We need a seal between a small gear case and its lid. The case is packed with semi-fluid grease, gets warm, and is opened now and then to regrease.

Measured from the drive axle's middle (x across, y forward), both flanges are 132 wide and run from y −100.5 to 27.5, with 12 mm corners. The cavity is 109 wide, from y −96.5 to 23.5, with 4.5 mm corners. M4 screws stand at x ±61, y 12, −45 and −85. Two 4 mm dowels stand at (−61, −5) and (61, −68).

The lid also carries a thrust bush of an upright shaft. With the faces metal to metal, that shaft is pinched by 0.1 mm; it needs 0.3 to 0.4 mm of end float. 3,000 a year.

The end float settles the thickness. The pinch takes 0.1 mm, so a 0.5 mm sheet leaves 0.4 mm, less what the screws crush.

NBR withstands grease and is soft enough to seal under six small screws. A paper gasket would tear when the lid is lifted for regreasing. The part is flat, so a steel-rule die cuts outline, window and holes in one stroke.

The outline follows the flange and the window follows the cavity, so no rubber hangs into the gears. That leaves 4 mm of land at front and rear and 11.5 mm at the sides, where the screws are. All eight holes are 4.5 mm, which clears both screws and dowels, so the rubber drops on without stretching. Each keeps 2.75 mm of rubber outside it and 4.25 mm inside.

The part in FreeCAD (millimetres):

```python
"""Gasket."""

import FreeCAD as App
import Part
from FreeCAD import Vector

SIDES = (-1, 1)
CASE_X = 58
CASE_Y = (-100, 27)
CASE_WALL = 3.5
CASE_FLANGE_X = 66
GASKET_T = 0.5
LID_SCREWS = [(s * 61, y) for s in SIDES for y in (12, -45, -85)]
LID_DOWELS = [(-61, -5), (61, -68)]


def rounded_plate(x, y_min, y_max, radius):
    """A plate from -x to x, with its upright edges rounded."""
    plate = Part.makeBox(2 * x, y_max - y_min, GASKET_T, Vector(-x, y_min, 0))
    upright = [e for e in plate.Edges if abs(e.CenterOfMass.z - GASKET_T / 2) < 1e-6]
    return plate.makeFillet(radius, upright)


def case_plan(inset=0):
    return rounded_plate(CASE_X - inset, CASE_Y[0] + inset, CASE_Y[1] - inset, 8 - inset)


def case_flange():
    return rounded_plate(CASE_FLANGE_X, CASE_Y[0] - 0.5, CASE_Y[1] + 0.5, 12)


holes = [Part.makeCylinder(2.25, GASKET_T, Vector(x, y, 0)) for x, y in LID_SCREWS + LID_DOWELS]
gasket = case_flange().cut([case_plan(CASE_WALL)] + holes)

result = gasket
Part.show(result)
```
